- Sits between a wiper linkage and the car body, and keeps the motor's hum out of the body.
- Linkage side: a forked aluminium ear, 4 mm thick, with a 20 mm round seat that opens sideways through a 17 mm mouth. On one face the seat lies in a recess 29.5 mm wide and 3.5 mm deep.
- Body side: an M6 bolt in a sleeve 11 mm across, on the seat's axis.
- It carries a third of about 3 kg, plus the push of the wiper arms. The drive forces stay within the linkage.
- The fitter handles the linkage loose, so this part must stay in the ear by itself.
- Rain, ozone, −30 to +80 °C.
- Two per linkage: 40,000 a year.

Noise and weather together point to rubber, and EPDM stands ozone, water and this range of temperature. It is compression moulded in one piece.

The shape is a spool. A groove 20 mm across and 4 mm wide fills the ear's seat. To enter, it must squeeze through the 17 mm mouth; then it springs back and can't fall out. Flanges 29 mm across and 4.2 mm thick hold it on both faces. The one in the 3.5 mm recess stands 0.7 mm proud, so rubber rather than aluminium meets the body.

The bore is 13 mm at both ends and narrows to 10 mm at the groove. The waist grips the 11 mm sleeve, while the wider ends make it easy to push in and leave the rubber room to give. Both flanges have the same diameter and thickness, so the mount fits either way up. The groove is shallow enough to strip out of the mould.

The part in CadQuery (millimetres):

```python
"""Ear mount."""

import cadquery as cq

EAR_T = 4
EAR_HOLE = 20
EAR_MOUNT_D = 29
MOUNT_FLANGE = 4.2
MOUNT_BORE = 13
MOUNT_WAIST = 10

top_d = EAR_MOUNT_D
groove_d = EAR_HOLE
groove = EAR_T
under_d = EAR_MOUNT_D

top, under = -MOUNT_FLANGE, groove + MOUNT_FLANGE

mount = (
    cq.Workplane("XZ")
    .polyline([
        (MOUNT_BORE / 2, top), (top_d / 2, top), (top_d / 2, 0), (groove_d / 2, 0), (groove_d / 2, groove),
        (under_d / 2, groove), (under_d / 2, under), (MOUNT_BORE / 2, under),
        (MOUNT_WAIST / 2, groove), (MOUNT_WAIST / 2, 0),
    ])
    .close()
    .revolve(360, (0, 0, 0), (0, 1, 0))
)

# Flange rims beside the groove
mount = (
    mount.edges("%CIRCLE")
    .filter(lambda e: e.radius() > groove_d / 2 + 1 and top / 2 < e.Center().z < groove + MOUNT_FLANGE / 2)
    .fillet(0.5)
)

# Outer rims and bore mouths on both end faces
mount = mount.edges("<Z or >Z").fillet(0.7)

result = mount
```
